A toothed belt drives the wrist reducer of a robot arm, and this is the wheel on the reducer's side. Datum: the outer face of the input bearing's inner ring, outward positive.

- Belt: HTD, 3 mm pitch, 6 mm wide, 264 mm long, between shafts 87 mm apart, ratio 1:1.
- Shaft: 8 mm, ending at 7.3 mm, with a 2 mm key standing 0.8 mm out of it. The wheel bears on the inner ring.
- The bearing housing's face is at 1 mm, with a 13.6 mm hole round the shaft.
- A screwed-on washer, 1 mm thick, closes the outer side after the belt is on. Its spigot is 1.5 mm long, and it must clamp the wheel.
- A fixed cover begins at 11.5 mm.
- Belt load 50 N, peak torque 0.38 N m, about 4,300 rpm.
- Dry room.
- 500 a year.

The belt settles the tooth count: (264 − 2 × 87) / 3 = 30 teeth. At the 14.3 mm pitch radius the peak torque is a pull of only 27 N, so 6061-T6 will do. The blank is turned, the grooves are milled and the keyway is broached.

A hub 12.5 mm across and 2 mm long passes the housing's hole and rests on the inner ring. It sets the inner flange, 33 mm across and 1 mm thick, 1 mm clear of the housing. The toothed part is 6.6 mm long for the 6 mm belt.

There is no outer flange, so the belt slides on from the side and the washer then closes it. The pulley ends at 9.6 mm, 2.3 mm past the shaft, so the washer's 1.5 mm spigot cannot bottom and the screw clamps the pulley. With the washer on, 0.9 mm is left to the cover.

The model, in FreeCAD:

```python
"""Input pulley 5."""

import math
import FreeCAD as App
import Part
from FreeCAD import Vector

LEAD_IN = 0.3
SPIGOT = 2

# 264-3M-6, 50 N on the shafts
pitch = 3
teeth = 30
width = 6
groove = (0.95, 1.3, 0.3)  # the pulley's HTD form: radius, depth, tip radius
cord = 0.38  # from the pulley's rim to the pitch line
rim = 1  # thickness of the flanges

INPUT_BEARING = (8, 16, 5)
PULLEY_GAP = 1
INPUT_HUB = 12.5
adapter = 4
bore = 8
key = 2


def arcs(rim_r, z):
    """Three arcs of three points, from the rim down the gap that lies along x and up to the rim again."""
    r, deep, tip = groove
    a, b = rim_r - deep + r, rim_r - tip
    x = (a**2 + b**2 - (r + tip) ** 2) / (2 * a)
    root, crest = Vector(a, 0, 0), Vector(x, math.sqrt(b**2 - x**2), 0)
    out, down = Vector(crest).normalize(), (root - crest).normalize()
    headings = (out, (out + down).normalize(), down)
    side = [crest + heading * tip + Vector(0, 0, z) for heading in headings]
    other = [Vector(p.x, -p.y, p.z) for p in side[::-1]]
    return [side, [side[-1], Vector(a - r, 0, z), other[0]], other]


def cutters(rim_r, z, depth):
    """The tooth gaps of an HTD pulley: a round bottom between two tip radii."""
    runs = arcs(rim_r, z)
    start, end, out = runs[0][0], runs[-1][-1], Vector(2, 0, 0)
    edges = [Part.Arc(*run).toShape() for run in runs]
    edges += [
        Part.makeLine(end, end + out),
        Part.makeLine(end + out, start + out),
        Part.makeLine(start + out, start),
    ]
    gap = Part.Face(Part.Wire(edges)).extrude(Vector(0, 0, -depth))
    return [gap.rotated(Vector(0, 0, 0), Vector(0, 0, 1), 360 * k / teeth) for k in range(teeth)]


# Where the input bearing stops on the lip of its housing.
bearing_end = SPIGOT - INPUT_BEARING[2]

# Where the pulley's inner flange begins, outside the input housing.
pulley_start = -adapter - PULLEY_GAP

# How deep a DIN 6885 key sits in its shaft.
key_depth = 1.2

rim_radius = teeth * pitch / (2 * math.pi) - cord
keyway_top = bore / 2 + key - key_depth + 0.2

# z = 0 is the end of the hub, which stops on a shoulder; the washer is the outer flange.
hub = bearing_end - pulley_start
top = hub + rim + width + 0.6
hub_r = INPUT_HUB / 2
flange_r = round(2 * rim_radius + 5) / 2
bore_r = bore / 2
c = rim / 4  # chamfer of the flange

# The (radius, z) line of the turned section, with its outer corners chamfered.
line = [
    (hub_r - LEAD_IN, 0),
    (hub_r, LEAD_IN),
    (hub_r, hub),
    (flange_r - c, hub),
    (flange_r, hub + c),
    (flange_r, hub + rim - c),
    (flange_r - c, hub + rim),
    (rim_radius, hub + rim),
    (rim_radius, top - LEAD_IN),
    (rim_radius - LEAD_IN, top),
    (bore_r + LEAD_IN, top),
    (bore_r, top - LEAD_IN),
    (bore_r, LEAD_IN),
    (bore_r + LEAD_IN, 0),
]
section = Part.Face(Part.makePolygon([Vector(x, 0, z) for x, z in line + line[:1]]))

wheel = section.revolve(Vector(0, 0, 0), Vector(0, 0, 1), 360)
wheel = wheel.cut(cutters(rim_radius, top, width + 0.6)).removeSplitter()
wheel = wheel.cut(Part.makeBox(keyway_top, key, 200, Vector(0, -key / 2, -100)))

result = wheel.removeSplitter()
Part.show(result)
```
